- Two 6 mm side plates of a chain hoist clamp an iron frame that is 82 mm wide. Four M10 bolts also tie the plates together outside the frame, where nothing holds them apart. This part does that, once at each bolt.
- Distance between the plates' inner faces: 82 mm. Bolt holes in the plates: 10.5 mm.
- Load: the bolt's tension, as pressure along its axis. The lifted load runs down the plates and does not pass through this part.
- Room: 20 mm diameter about the bolt's axis, as the top hook's block swings past two of the four.
- Surroundings: open to dust and splashing water, up to 40 °C.
- Quantity: 12,000 a year.

The job is to keep two plates 82 mm apart round a bolt, and a piece of tube does that. I take precision tube of S235, 16 mm outside and 11 mm inside, sawn to length.

The length equals the frame's width. A shorter sleeve would let the bolt bend the plates inward, and a longer one would hold them off the frame.

The bore is 1 mm wider than the bolt, so the tube needs no drilling. The 2.5 mm wall gives a ring of 106 mm², which yields at 235 MPa × 106 mm² = 25 kN. The bolt must be tightened to less than that. The usual torque for an M10 bolt of class 8.8, nearly 50 N·m, pulls with 25 to 30 kN and can crush the sleeve, so these four get 30 N·m, which gives 15 to 18 kN. The outside stays within the 20 mm that the swinging block leaves.

After sawing, the sleeves are tumbled, because a burr under an end would flatten later and slacken the bolt. Zinc plating protects them from splashing water.

The model, in FreeCAD:

```python
"""Stay sleeve."""

import FreeCAD as App
import Part
from FreeCAD import Vector

PLATE_IN = 41

outside = 16
inside = 11
start = -PLATE_IN
end = PLATE_IN

sleeve = Part.makeCylinder(outside / 2, end - start, Vector(0, 0, start))
bore = Part.makeCylinder(inside / 2, end - start, Vector(0, 0, start))

result = sleeve.cut(bore)
Part.show(result)
```
